- Window that closes a vacuum chamber; users watch sample tubes through it. It lies loose in a hinged lid, so that air pressure can seat it.
- Datum: chamber axis (x right, y back) and the underside of the lid's top.
- Chamber rim: radius 123 to 125 mm, 19 mm below the datum. Round it a soft seal lip reaches radius 132.4 and needs an estimated 7 N to close before the pump pulls.
- Load: 0.101 MPa x π x 125² = 5.0 kN.
- Retaining plates lie 18 mm below the datum, outside radius 134. The pane must still sink 1 mm onto the rim.
- Room: x ±143.5, y -135 to +149.5; the lid's inside bends are R1.5.
- Keep clear: 6 mm posts at x ±134, y -97; hook at x 118 to 139, y -141 to -108; stay and bracket from x 117 outward, y 91 to 132.
- Ethanol vapour at 55 °C. 400 a year.

Air pressure sets the thickness. A plate resting on the rim at 124 mm radius sees 1.26 x 0.101 x (124/18)² = 6.0 MPa at 18 mm. I allow 7 MPa for warm acrylic in solvent vapour, and 15 mm would give 8.7 MPa.

It is routed from cast acrylic sheet. The edges are polished, and the pane is then stress-relieved at 80 °C, because ethanol vapour crazes acrylic that holds stress.

Outside 133.5 mm radius the underside is cut back by 2 mm. The pane can then sink the 1 mm to the rim before it meets the retaining plates, and the seal's lip still has a flat face to 1.1 mm beyond its edge, except at the front, where the pane ends at y -133, 0.6 mm beyond the lip.

When the lid stands open, the pane slides back toward the hinges. A back edge at y 148 would allow 1.5 mm of slide, and the front edge would then leave the outer 0.9 mm of the lip uncovered. So the back edge lies at y 149.2: that leaves 0.3 mm of slide, and the front edge still ends 0.3 mm beyond the lip.

The outline nearly fills the lid: 284 x 282.2 mm, 1.5 mm short of the skirts to clear their bends. The back edge can lie closer, because the room ends there at the flat face of the lid's hinge bar, not at a bend. At about 1.6 kg the pane weighs 16 N, over twice what the lip needs. Notches clear posts, hook and stay, and all outline corners are R5, so that none starts a crack.

The part in CadQuery (millimetres):

```python
"""Lid pane. Bears the air pressure. A rebate round its sealing land lets it sink past the retainers; notched for bushes, hook and stay.
Here y runs back from the cabinet's front face, with the chamber axis at y = 213, and z runs up from the pane's underside, 18 mm below the underside of the lid's top."""

import cadquery as cq

WIDTH = 290
SHEET = 1.5
BEND_R = 1.5
INNER = WIDTH / 2 - SHEET
PANE_T = 18
PANE_Y = (80, 362.2)  # the back edge leaves 0.3 of slide toward the hinges, so that the front edge still covers the seal's lip
PANE_LAND_R, PANE_FLOAT = 133.5, 2  # rebate over the retainers
FRONT_BUSHES = [(-134, 116), (134, 116)]
STAY_Y = 318
AXIS_Y = 213

(front, back), edge, (bush_x, bush_y) = PANE_Y, INNER - BEND_R, FRONT_BUSHES[0]
outline = [
    (-edge, front), (112, front), (112, bush_y + 4), (edge, bush_y + 4), (edge, STAY_Y - 16), (106, STAY_Y - 16), (106, back), (-edge, back),
    (-edge, bush_y + 8), (bush_x + 8, bush_y + 8), (bush_x + 8, bush_y - 8), (-edge, bush_y - 8),
]
pane = cq.Workplane("XY").polyline(outline).close().extrude(PANE_T).edges("|Z").fillet(5)
rebate = cq.Workplane("XY", origin=(0, AXIS_Y, 0)).circle(WIDTH).circle(PANE_LAND_R).extrude(PANE_FLOAT)

result = pane.cut(rebate)
```
